For a hand winch that must hold its load when the wheel is let go, design the worm, 60 a year. It drives a bronze wheel made for a single left-hand thread of module 2.5, 20 degrees and 40 mm pitch diameter, 76 mm across, at 55 mm between axes. It sits on a 5/8 inch shaft with a 4 mm cross pin, 18.5 mm from the middle on the side away from the handwheel, and runs in oil between two bush flanges, 25.4 mm across and 46.8 mm apart, which take its thrust. The housing leaves a radius of 23.5 mm. The thrust is 0.6 kN and the torque 4 N m, rising to 1.5 kN and 6.5 N m when wound against a stop.

The thread slides under load at every turn, so it must be hard and smooth against the bronze. I use 16MnCr5: turned, thread cut, case hardened, then ground in the bore and polished on the flanks.

One start on a 40 mm pitch diameter gives a lead of 7.85 mm and an angle of 3.6 degrees, flat enough to hold the load while friction stays above about 0.06. The thread is 45 mm across its tips, 1 mm short of the housing's wall, and 28 mm long with open ends.

Hubs of 25.4 mm, the size of the bush flanges, carry the thrust on both sides. The whole is 46.4 mm long, which leaves 0.4 mm of end play. The pin's hole crosses one hub, clear of the thread, and 1 mm coves ease the corners where hubs and thread meet.

The part in FreeCAD (millimetres):

```python
"""Worm."""

from math import pi, radians, tan

import FreeCAD as App
import Part
from FreeCAD import Vector

IN = 25.4
END_PLAY = 0.2
WORM_SHAFT_D = 5 / 8 * IN
PAD_Y = 25
BUSH_FLANGE = IN
BUSH_T = 1.6
MODULE = 2.5
PRESSURE = 20
WORM_D = 40
WORM_L = 28
WORM_COVE = 1
LEAD = pi * MODULE
WORM_END = PAD_Y - BUSH_T - END_PLAY
WORM_PIN = 18.5
WORM_PIN_D = 4

WORM_ROOT, WORM_TIP = WORM_D / 2 - 1.25 * MODULE, WORM_D / 2 + MODULE
WORM_GAP = LEAD / 2 - 2.5 * MODULE * tan(radians(PRESSURE))  # width of the groove at its root

depth = WORM_TIP + 0.5 - WORM_ROOT
mouth = WORM_GAP / 2 + depth * tan(radians(PRESSURE))
profile = Part.makePolygon([
    Vector(WORM_ROOT, 0, WORM_GAP / 2),
    Vector(WORM_ROOT, 0, -WORM_GAP / 2),
    Vector(WORM_ROOT + depth, 0, -mouth),
    Vector(WORM_ROOT + depth, 0, mouth),
    Vector(WORM_ROOT, 0, WORM_GAP / 2),
])
helix = Part.Wire(Part.makeLongHelix(LEAD, 5 * LEAD, WORM_D / 2, 0, True).Edges)
groove = helix.makePipeShell([profile], True, True)
if groove.Volume < 0:
    groove.reverse()

worm = Part.makeCylinder(WORM_TIP, WORM_L, Vector(0, 0, -WORM_L / 2)).fuse(
    Part.makeCylinder(BUSH_FLANGE / 2, 2 * WORM_END, Vector(0, 0, -WORM_END))
)
cove_edges = [
    e
    for e in worm.Edges
    if isinstance(e.Curve, Part.Circle)
    and e.Curve.Radius < WORM_ROOT
    and abs(e.Curve.Center.z) < WORM_L / 2 + 1
]
worm = worm.makeFillet(WORM_COVE, cove_edges)
worm.rotate(Vector(0, 0, 0), Vector(0, 0, 1), 90)
worm = worm.cut(groove.translated(Vector(0, 0, -2.25 * LEAD)))
worm = worm.cut(Part.makeCylinder(WORM_SHAFT_D / 2, 2 * (WORM_END + 1), Vector(0, 0, -WORM_END - 1)))

pin_hole = Part.makeCylinder(WORM_PIN_D / 2, 2 * BUSH_FLANGE, Vector(-BUSH_FLANGE, 0, -WORM_PIN), Vector(1, 0, 0))
result = worm.cut(pin_hole)
Part.show(result)
```
